- Job: carry fresh grease from a filling block on top of a robot base's mounting wing to a port on the base's flank.
- Datum: the base's upright swing axis at floor level; x along the wall, y toward it, z up. Sizes in mm.
- Start: a 5 mm compression port. The tube ends at (289, 239, 439) and leaves along −y.
- End: a 5 mm banjo centred at (265, 67, 126). It swivels on the flank, whose face runs 25° off the y axis. The tube stops 9 mm from the banjo's centre.
- In the way: the wing's front face at y = 218, sunk to y = 228 above z = 336 from x = 208 to 326; 24 mm screw heads at x = 223 and 308, z = 307 and 407; and the base's roof, which falls 12° outward and would meet the wing at z = 265 between the screws, but for an 18 mm fillet that fills the corner up to z = 281.
- An arm sweeps past. Between z = 290 and 430 stay within 10 mm of the wing's face, counted from y = 218. The arm's stop block sweeps along the flank from z = 222 to 294, as far back as y = 103 with its buffers crushed.
- Solvent mist, wiped down often. Hand-pumped grease, no motion.
- 150 a year.

The route is the whole problem: get down a wall between screw heads without standing out into the arm's sweep.

I use 5 mm stainless 304 tube with a 1 mm wall. It resists the solvent, holds its shape without clips and suits the compression ferrules. The 3 mm bore is enough for hand-pumped grease over about 0.45 m.

From the block the tube comes forward to y = 214.5, which leaves 1 mm to the wing's face, and 11 mm where that is sunk. It then slants down to x = 265.5, midway between the two columns of screws. Below them it swings out round the flank and turns up into the banjo. The last straight points at the banjo's centre, so the swivel can line up with it.

All four bends have a 10 mm centreline radius, twice the tube's diameter, so one bending tool makes the part. Both ends stay straight where the ferrules grip.

The model, in build123d:

```python
"""Near grease tube."""

import math
from functools import cache
from build123d import *

BASE_FRONT = -150
BASE_NOSE = 156
BASE_FLARE = 25
WALL_FACE = 218
WING_TOP = 432
MOUNT_X = (223, 308)
GREASE_PORT, GREASE_BLOCK, GREASE_TUBE = (70, 126), (281, 243), 5  # y and z on the flank; x and y on the wing
CUT = Mode.SUBTRACT


def sind(a):
    return math.sin(math.radians(a))


def cosd(a):
    return math.cos(math.radians(a))


FLANKS = [Plane((side * BASE_NOSE, BASE_FRONT, 0), (side * sind(BASE_FLARE), cosd(BASE_FLARE), 0), (side * cosd(BASE_FLARE), -sind(BASE_FLARE), 0)) for side in (1, -1)]


def flank_at(y, z, side=0):
    """A place on the base's flaring side, in that side's plane."""
    return (y - BASE_FRONT) / cosd(BASE_FLARE), z * (1 - 2 * side)


def grease_line(side):
    """The corners of a grease tube, in the base. It hugs the wall, out of the arm's way, and goes down between the mounting screws."""
    x, y, z = GREASE_BLOCK[0] + (8 if side == 0 else -8), GREASE_BLOCK[1] - 4, WING_TOP + 7
    way, front, between = 1 - 2 * side, WALL_FACE - 3.5, sum(MOUNT_X) / 2
    foot = [FLANKS[side].from_local_coords((*flank_at(*p, side), 7)) for p in ((100, 110), GREASE_PORT)]
    over_hatch = [(110, WALL_FACE - 14, z), (-110, WALL_FACE - 14, z), (-between, front, z)] * side
    corners = [(x, y, z), (x, front, z), *over_hatch, (way * between, front, 284), (way * 309, 135, 266)]
    return [Vector(c) for c in corners] + [foot[0], foot[1] + (foot[0] - foot[1]).normalized() * 9]


TUBE_BEND, TUBE_WALL = 10, 1


def bent_tube(side):
    with BuildPart() as tube:
        with BuildLine() as path:
            FilletPolyline(*grease_line(side), radius=TUBE_BEND)
        with BuildSketch(Plane(grease_line(side)[0], z_dir=(0, -1, 0))):
            Circle(GREASE_TUBE / 2)
            Circle(GREASE_TUBE / 2 - TUBE_WALL, mode=CUT)
        sweep(path=path.line)
    return tube.part


@cache
def make_near_grease_tube():
    return bent_tube(0)


result = make_near_grease_tube()
```
